- Holds a cable grommet where the wrist's leads enter a robot's elbow gearbox.
- The seat is a flat facet, 71 wide over its rounded edges and 67 long. Datum: the middle of its rear edge; x forward, y across.
- From about x = 8 forward, the casing's neck and its fillet cover the facet beyond y = −18.4.
- The facet's wall is over 6 mm thick, with a 23 mm opening at (14, 15) and M4 threads at (20, −8) and (31, 26).
- The grommet is bought: slit, with an 18 mm neck, a groove for 2 mm sheet and 22 mm rims on both sides.
- Another cover ends at the facet's rear edge.
- Light tugs from a 10 mm bundle; dust and oil mist outside.
- Quantity: 1,500 yearly.

The gearbox wall is far too thick for the grommet's groove, so a thin plate has to carry it. DC01 sheet of 2 mm fits the groove directly. It is laser-cut, tumbled to take the sharpness off the edges, and powder-coated black.

The 18 mm hole is concentric with the 23 mm opening. The grommet's inner rim, 22 mm across, then sits inside the opening and the plate can lie flat on the facet.

The outline is 35 × 50 mm with 5 mm corners, and takes in the opening and both screws. Its edge at y = −18 stays 0.4 mm off the neck's fillet. At the rear it stops 1 mm short of the facet's edge, to keep off the neighbouring cover. That leaves only 1.5 mm of overlap on the opening there, against 5 mm or more on the other sides. Two 4.5 mm holes take the screws.

The part in OpenSCAD (millimetres):

```openscad
// Cable entry plate.

$fn = 96;

CLEARANCE = 4.5;  // M4, ISO 273

ENTRY_SCREWS = [[20, -8], [31, 26]];
ENTRY_HOLE = [14, 15];
ENTRY_T = 2;
GROMMET = 18;
ENTRY_MIN = [1, -18];
ENTRY_MAX = [36, 32];
ENTRY_RADIUS = 5;

eps = 0.01;

// A rectangle between two corners, with rounded corners.
module outline(low, high, radius) {
    offset(r = radius)
        offset(delta = -radius)
            translate(low)
                square(high - low);
}

// A round hole through the plate.
module hole(d, centre) {
    translate([centre[0], centre[1], -eps])
        cylinder(d = d, h = ENTRY_T + 2 * eps);
}

difference() {
    linear_extrude(height = ENTRY_T)
        outline(ENTRY_MIN, ENTRY_MAX, ENTRY_RADIUS);

    hole(GROMMET, ENTRY_HOLE);

    for (p = ENTRY_SCREWS)
        hole(CLEARANCE, p);
}
```
